House a toy robot's two stacked boards; children press the case onto the base plate and use its buttons and plugs. Datum: caster axis, plate top; y rearward, mm.
- Plate: MDF, 3 thick, cross holes (arms 9 x 3) at x ±24, y 24 and 60.
- Caster flange: 30 across, 1 high. Line sensors need the space above it open from below.
- Arduino Uno R3: underside z 6, rear edge y 81, sockets to the rear; standard holes, 2.2 tapping screws.
- Upper board: x ±28, y 3 to 79, z 21.1 to 22.7. Cable jacks, 12.2 wide, face both sides at y 54.
- Front cover: rear face y -3, screws at x ±23.5, z 20.7; 16 mm sensor cans at z 34.
- Left side: a knob's bracket, foot 10 wide, drops in at y 39, down to z 15.7; its ring above, 16.5 across, is centred at z 33.7.

Neighbours stand at x ±31. 300 a year, indoors.

This is a tray with many odd openings, needed 300 times a year, so it is printed upright in PLA, on support: the feet hold the floor 3 mm off the bed, and the front beam spans 57 mm. Nothing in it has to flex much. Walls and floor are 2 mm, and the 61 mm width leaves 0.5 mm to each neighbour.

Four feet, 3 mm deep, have small teeth 0.2 mm wider than the cross holes' arms. They bite into the plate, so a child only presses.

The front slopes up at about 45° from y 12, which opens the space over the caster; the floor is also cut round its flange. Four posts take the Uno's screws. Ledges 1.5 mm wide run 0.1 mm under the upper board's edges and carry it when buttons are pressed.

The side walls are 26.2 mm high in front and drop to 22.7 mm from y 47.4 on, so the jacks are free. Under the ring of the knob's bracket, from y 30.6 to 47.4, the left wall is 24.7 mm high. A beam across the front takes the cover's screws. The knob's bracket slides into a slot with V-shaped edges in the left wall.

CAD program (build123d, mm):

```python
"""Controller case. An open tray for the two boards, with a chin over the caster and four feet for the base plate.

x runs to the robot's left, y to the rear from the caster's axis, z up from the ground: the plate's top is at z = 21.3.
"""

from build123d import *

LEFT, RIGHT = 1, -1
SIDES = (LEFT, RIGHT)
CUT = Mode.SUBTRACT
SHEET = 3                 # thickness of the MDF plate; set to its batch before printing
GRID = 12
CROSS = 9                 # length of each arm of a cross hole
BITE = 0.2                # the teeth of a printed tab stand so much wider than their hole
WHEEL_D = 65
AXLE_Z = WHEEL_D / 2
GEARBOX_H = 22.4
BASE_TOP = AXLE_Z - GEARBOX_H / 2
INNER_ROW = 2 * GRID
CASE_FEET = (2 * GRID, 5 * GRID)
FLANGE_D = 30
BOARD_T = 1.6
CASE_HALF, CASE_WALL, CASE_REAR, CASE_TOP = 30.5, 2, 83.5, 47.5
CHIN_Y, BEAM_Y = 12, 2.5
FACE_Y = -6
FACE_T = 3
FACE_BOTTOM = 37
FACE_SCREW_X = 23.5
FACE_SCREW_Z = 42
SONAR_Z = 55.3
SONAR_CAN = 16
UNO_Z = 27.3
UNO_HOLES = [(-24.13, 67.03), (24.13, 65.76), (-19.05, 14.96), (8.89, 14.96)]
SHIELD_REAR = 79
SHIELD_TOP = 44
SHIELD_Z = SHIELD_TOP - BOARD_T
POT_Y = 39
POT_D = 16.5
POT_FACE = 25.5
POT_LEGS = 5.5
POT_FOOT_W = 10
POT_FOOT_Z = 37
JACK_W = 12.2
PILOT = 1.85
ON_SHIELD = {
    "J1": ("power", 0, 72.3, 180),
    "J2": ("jack", -21.5, 54, -90), "J3": ("jack", 21.5, 54, 90),
    "J4": ("row3", -12, 55, 0), "J5": ("row4", 0, 8.4, 90), "J7": ("row4", -10.1, 22, 0),
    "SW1": ("latching", 4.5, 52, 0), "SW2": ("latching", -12.5, 41, 0), "SW3": ("latching", 7.5, 19.5, 0), "SW4": ("latching", -3.5, 19.5, 0),
    "SW5": ("tact", -17, 26.5, 0), "SW6": ("tact", -17, 18, 0),
    "D1": ("led", -25.2, 6.5, 90), "D2": ("led", -20.4, 42.5, 90), "D3": ("led", -20.4, 34.5, 90),
    "BZ1": ("buzzer", -1.5, 40, 90), "RV1": ("pot", POT_FACE - POT_LEGS, POT_Y, 0),
}


def block(x, y, z, mode=Mode.ADD):
    """A box between two values on each axis."""
    spans = [sorted(v) if isinstance(v, tuple) else (-v, v) for v in (x, y, z)]
    with Locations(tuple((a + b) / 2 for a, b in spans)):
        Box(*(b - a for a, b in spans), mode=mode)


def rod(d, x=0, y=0, z=0, mode=Mode.ADD):
    """A cylinder along the axis that has two values."""
    at = (x, y, z)
    k = next(i for i, v in enumerate(at) if isinstance(v, tuple))
    with Locations(tuple(sum(v) / 2 if i == k else v for i, v in enumerate(at))):
        Cylinder(d / 2, abs(at[k][1] - at[k][0]), rotation=[(0, 90, 0), (90, 0, 0), (0, 0, 0)][k], mode=mode)


def outline(*corners):
    """A closed outline through (x, y) or (x, y, corner radius)."""
    with BuildSketch() as sketch:
        points = [c[:2] for c in corners]
        area = sum(a[0] * b[1] - a[1] * b[0] for a, b in zip(points, points[1:] + points[:1]))
        Polygon(*(points if area > 0 else points[::-1]), align=None)
        for x, y, *radius in corners:
            if radius:
                fillet(sketch.vertices().sort_by_distance((x, y, 0))[0], radius[0])
    return sketch.sketch


def mirrored(*corners):
    """The corners of a half outline, and those of its other half."""
    return [*corners, *((-x, *rest) for x, *rest in reversed(corners) if x)]


def across_x(sketch, x0, x1, mode=Mode.ADD):
    """Extrudes a sketch in (y, z) from x0 to x1."""
    extrude(Plane.YZ.offset(x0) * sketch, x1 - x0, dir=(1, 0, 0), mode=mode)


def across_y(sketch, y0, y1, mode=Mode.ADD):
    """Extrudes a sketch in (x, z) from y0 to y1."""
    extrude(Plane.XZ.offset(-y0) * sketch, y1 - y0, dir=(0, 1, 0), mode=mode)


def across_z(sketch, z0, z1, mode=Mode.ADD):
    extrude(Plane.XY.offset(z0) * sketch, z1 - z0, dir=(0, 0, 1), mode=mode)


def barbed_tab():
    # A printed tab for a cross hole, with two teeth at each end that bite into the MDF
    half = (CROSS + BITE) / 2
    root = half - 0.4
    return outline(*mirrored((root, 0), (root, -0.4), (half, -0.4), (half, -0.8), (root, -1.4), (half, -1.4), (half, -1.8), (root - 0.2, -SHEET)))


def pot_foot(play=0):
    # A strip as thick as the case's wall, whose V edges slide in a slot there
    half, vee = POT_FOOT_W / 2 + play, 0.8
    return outline(*mirrored((half, 0), (half, CASE_WALL / 2 - vee), (half + vee, CASE_WALL / 2), (half, CASE_WALL / 2 + vee), (half, CASE_WALL)))


front, inside, floor = FACE_Y + FACE_T, CASE_HALF - CASE_WALL, BASE_TOP + CASE_WALL
step = ON_SHIELD["J2"][2] - JACK_W / 2 - 0.5
cheek = outline((front, FACE_BOTTOM), (CHIN_Y, BASE_TOP), (CASE_REAR, BASE_TOP), (CASE_REAR, SHIELD_TOP, 1.5),
                (step, SHIELD_TOP), (step, CASE_TOP, 1), (front, CASE_TOP))
ledge = outline((inside, SHIELD_Z - 0.1), (inside - 1.5, SHIELD_Z - 0.1), (inside - 1.5, SHIELD_Z - 1), (inside, SHIELD_Z - 3))
with BuildPart() as part:
    across_x(cheek, inside, CASE_HALF)
    across_y(ledge, CHIN_Y + 5, SHIELD_REAR)
    mirror(about=Plane.YZ)
    block(inside, (CHIN_Y, CASE_REAR), (BASE_TOP, floor))
    block(inside, (CASE_REAR - CASE_WALL, CASE_REAR), (floor, UNO_Z + BOARD_T - 0.4))
    block(inside, (front, BEAM_Y), (FACE_BOTTOM + 1, SONAR_Z - SONAR_CAN / 2 - 1))
    for x, y in UNO_HOLES:  # posts for the development board
        rod(5.6, x, y, (floor, UNO_Z))
        rod(PILOT, x, y, (BASE_TOP + 0.4, UNO_Z), CUT)
    rod(FLANGE_D + 0.8, z=(BASE_TOP, floor), mode=CUT)  # clears the caster's flange
    block((inside, CASE_HALF), (POT_Y - POT_D / 2 - 0.2, step), (SHIELD_TOP + 2, CASE_TOP), CUT)
    across_z(Pos(CASE_HALF, POT_Y) * Rot(0, 0, 90) * pot_foot(0.25), POT_FOOT_Z - 0.6, CASE_TOP, CUT)
    for side in SIDES:
        rod(PILOT, side * FACE_SCREW_X, (front, BEAM_Y), FACE_SCREW_Z, CUT)
        for y in CASE_FEET:
            across_x(Pos(y, BASE_TOP) * barbed_tab(), side * INNER_ROW - SHEET / 2, side * INNER_ROW + SHEET / 2)

result = part.part
```
